A drone's satellite antenna also contains its compass, and must stand clear of the body and its power leads. This part holds it up at the nose.

Datum: the upper face of a level bracket 3 mm thick; x forward, y left.

- The bracket has a 4.5 mm hole at (0, 0) and a 2.1 mm hole at (0, 4.6).
- The antenna's flat underside must be 50 to 70 mm up. It has 2.1 mm holes, 3 mm deep, at (0, -8) and (0, 6), and is stuck on with tape.
- The antenna weighs 45 g. Its 3.4 mm lead leaves downward at (0, 16) and is tied to this part.
- Heading within 5 degrees of straight ahead; calibration takes out the rest.
- Nothing magnetic near the compass.
- 3 g landings, rain and spray.
- 3,000 a year.

Height, heading and a non-magnetic material are what matter here, since 45 g at 3 g is only 1.3 N. A round post turned from 6061-T6 bar meets all three, and it is anodised against the spray.

It is 60 mm high. The stem is 14 mm in diameter and widens by a cone to a 24 mm head, which gives the tape an area of about 450 mm². The head ends at 12 mm radius, so the lead at 16 mm passes beside it and comes down to the stem.

The foot is tapped M4, 10 mm deep, for a screw from under the bracket. A round part has no heading of its own, so it takes 2 mm dowels: one in the foot and two in the head, 14 mm apart, each standing out 2.5 mm. Dowels and screw must be of austenitic stainless steel, A4: common hardened dowels are magnetic, and two of these stand right under the compass. The head pair allows about 0.4 degrees. At the foot, the play of screw and dowel over 4.6 mm allows up to 3.7 degrees, which is within the limit but is the weaker end.

The model, in FreeCAD:

```python
"""Mast."""

import FreeCAD as App
import Part
from FreeCAD import Vector

Z = Vector(0, 0, 1)
MAST_H = 60
MAST_D = 14
MAST_HEAD = 24
MAST_THREAD = 10
DOWEL_D, DOWEL_L, DOWEL_OUT, FOOT_DOWEL, HEAD_DOWELS = 2, 6, 2.5, (0, 4.6), [(0, -8), (0, 6)]  # they set the compass straight ahead
MAST_PROFILE = [(MAST_D / 2 - 0.5, 0), (MAST_D / 2, 0.5), (MAST_D / 2, MAST_H - 9), (MAST_HEAD / 2, MAST_H - 3), (MAST_HEAD / 2, MAST_H)]
MAST_DOWELS = [((*FOOT_DOWEL, 0), Z), *(((*at, MAST_H), -Z) for at in HEAD_DOWELS)]


def rod(at, direction, d, length):
    """A round boss from a point."""
    return Part.makeCylinder(d / 2, length, Vector(*at), direction)


def turn_z(points):
    """Revolves a profile of (radius, z)."""
    outline = Part.makePolygon([Vector(r, 0, z) for r, z in [*points, points[0]]])
    return Part.Face(outline).revolve(Vector(0, 0, 0), Z, 360)


mast = turn_z([(0, 0), *MAST_PROFILE, (0, MAST_H)])
mast = mast.cut(rod((0, 0, 0), Z, 4, MAST_THREAD))
mast = mast.cut(rod((0, 0, 0), Z, 3.3, MAST_THREAD + 3))
for at, direction in MAST_DOWELS:
    mast = mast.cut(rod(at, direction, DOWEL_D - 0.02, DOWEL_L - DOWEL_OUT))

result = mast
Part.show(result)
```
